We need the nose fairing of a model submarine's flooded shell. It surrounds a clear dome and carries four side lights.

Datum: the shell's front shoulder, 160 mm across; distances run forward. A hatch cuts the shoulder away at the top, 23 mm to either side. A lip stands ahead of it, 77.3 mm in radius at the shoulder, 76.8 at 10 mm and 75.9 at 19 mm. M3 nuts sit in the lip at 13 mm, top and bottom. Round each nut a pad raises the lip to 77.1 mm in radius at 8 mm and 76.3 at 18, for 29 mm to either side. The dome's 120 mm clamping ring, at 24 mm, must come out forwards with your part in place. The dome's crown is at 83 mm; stay behind it.

The lights, at top, bottom and both sides, centre on 37 mm. Each has an oval plug of 39.4 × 22.4 mm, long way round the hull, 2.5 mm pegs 25 mm to either side, and a 56 × 29 mm flange cemented from inside.

Wall bumps push it aft with up to 1,000 N. Pool and lake water; 3,000 a year.

The collar has to pass bumps to the shell, let the dome out and hold four lenses. At 3,000 a year a moulding in ABS fits: tough, and it cements well.

The skin is 2.5 mm thick and curves from 80 mm radius at the shoulder to 67 at the mouth, 74 mm ahead. It narrows all the way, so the core draws out aft. The mouth's inside radius of 64.5 mm clears the 60 mm ring.

At the shoulder the bore's radius is 77.5 mm, 0.2 more than the lip's, so the collar is centred but slides on. Over the pads round the nuts, though, the same bore would have no play, and a tight moulding could wedge there before it reaches the shoulder. So the bore is opened by 0.2 mm in radius over the pads, from the shoulder to 20 mm ahead and 30 mm to either side; that leaves 2.3 mm of skin there. Its end butts on the shoulder, which takes the 1,000 N, so the screws needn't. Two M3 screws sit in flat-bottomed seats, with about 1.75 mm of wall left under the heads.

Each port is 40 × 23 mm, 0.3 mm clear of the plug all round, with 2.7 mm peg holes. A surround raised by 0.6 mm frames it. The ports open outward with 1° of draft, for one slide each.

CAD program (FreeCAD, mm):

```python
"""Bow collar.

X runs aft along the hull's axis, Z up. The shell's shoulder lies at x = 88, so a place d ahead of it has x = 88 - d.
"""

import math
import FreeCAD as App
import Part
from FreeCAD import Vector


def tan(degrees):
    return math.tan(math.radians(degrees))


HULL_R = 80
WALL = 2.5
DRAFT = 1
PLAY = 0.2  # between mouldings
MOUTH_X = 14
BOW_SEAM = 88
COLLAR_LINE = [(MOUTH_X, 67), (50, 76), (BOW_SEAM, HULL_R)]
COLLAR_SCREW_X = 75
COLLAR_SCREW_R = 78.7
RELIEF_L, RELIEF_HALF = 20, 30  # covers the shell's pads round the nuts
PORT_X, PORT_W, PORT_L, PORT_PEG_Y = 51, 23, 40, 25
PORT_ANGLES = (0, 90, 180, 270)


def peg(at, way, d, length, draft=0):
    """A round boss or core pin that narrows along its way by the draft."""
    if draft:
        return Part.makeCone(d / 2, d / 2 - length * tan(draft), length, at, way)
    return Part.makeCylinder(d / 2, length, at, way)


ORIGIN = Vector(0, 0, 0)
AXIS = Vector(1, 0, 0)
UP = Vector(0, 0, 1)


def collar_body(inset=0):
    line = [Vector(x, r - inset, 0) for x, r in COLLAR_LINE]
    arc = Part.Arc(*line).toShape()
    rest = Part.makePolygon([line[-1], Vector(BOW_SEAM, 0, 0), Vector(MOUTH_X, 0, 0), line[0]])
    profile = Part.Face(Part.Wire([arc] + rest.Edges))
    # the seam runs between the ports
    return profile.rotated(ORIGIN, AXIS, 45).revolve(ORIGIN, AXIS, 360)


def port_oval(grow, draft, longer=0):
    """An oval plug through the collar's top, at its size where it meets the skin."""
    spread = 2 * grow + 28 * tan(draft)
    height = 50
    r = (PORT_W + spread) / 2
    top_r = r - height * tan(draft)
    y = (PORT_L + longer - PORT_W) / 2
    middle = Part.Face(Part.makePolygon([
        Vector(PORT_X - r, -y, 60),
        Vector(PORT_X + r, -y, 60),
        Vector(PORT_X + top_r, -y, 60 + height),
        Vector(PORT_X - top_r, -y, 60 + height),
        Vector(PORT_X - r, -y, 60),
    ])).extrude(Vector(0, 2 * y, 0))
    end = Part.makeCone(r, top_r, height, Vector(PORT_X, y, 60), UP, 180)
    other_end = end.rotated(Vector(PORT_X, 0, 0), UP, 180)
    return middle.multiFuse([end, other_end]).removeSplitter()


def port_pegs(d):
    return [peg(Vector(PORT_X, side * PORT_PEG_Y, 60), UP, d, 20) for side in (-1, 1)]


def collar_pins(side):
    return [peg(Vector(COLLAR_SCREW_X, 0, side * z), Vector(0, 0, side), d, 40)
            for d, z in ((3.2, COLLAR_SCREW_R - 4), (6, COLLAR_SCREW_R))]


def pad_relief():
    """Gives the bore play over the shell's pads, top and bottom; it is open aft, so the core still draws."""
    block = Part.makeBox(RELIEF_L + 1, 2 * RELIEF_HALF, 2 * HULL_R,
                         Vector(BOW_SEAM - RELIEF_L, -RELIEF_HALF, -HULL_R))
    return collar_body(WALL - PLAY).common(block)


def at_ports(shapes):
    return [shape.rotated(ORIGIN, AXIS, angle) for angle in PORT_ANGLES for shape in shapes]


surround = collar_body(-0.6).common(port_oval(4, 3, longer=8))
collar = collar_body().multiFuse(at_ports([surround])).removeSplitter()
collar = collar.cut(at_ports([port_oval(0, -DRAFT), *port_pegs(2.7)]))
collar = collar.cut(collar_body(WALL))
collar = collar.cut(pad_relief())
collar = collar.cut(collar_pins(1) + collar_pins(-1))

result = collar.removeSplitter()
Part.show(result)
```
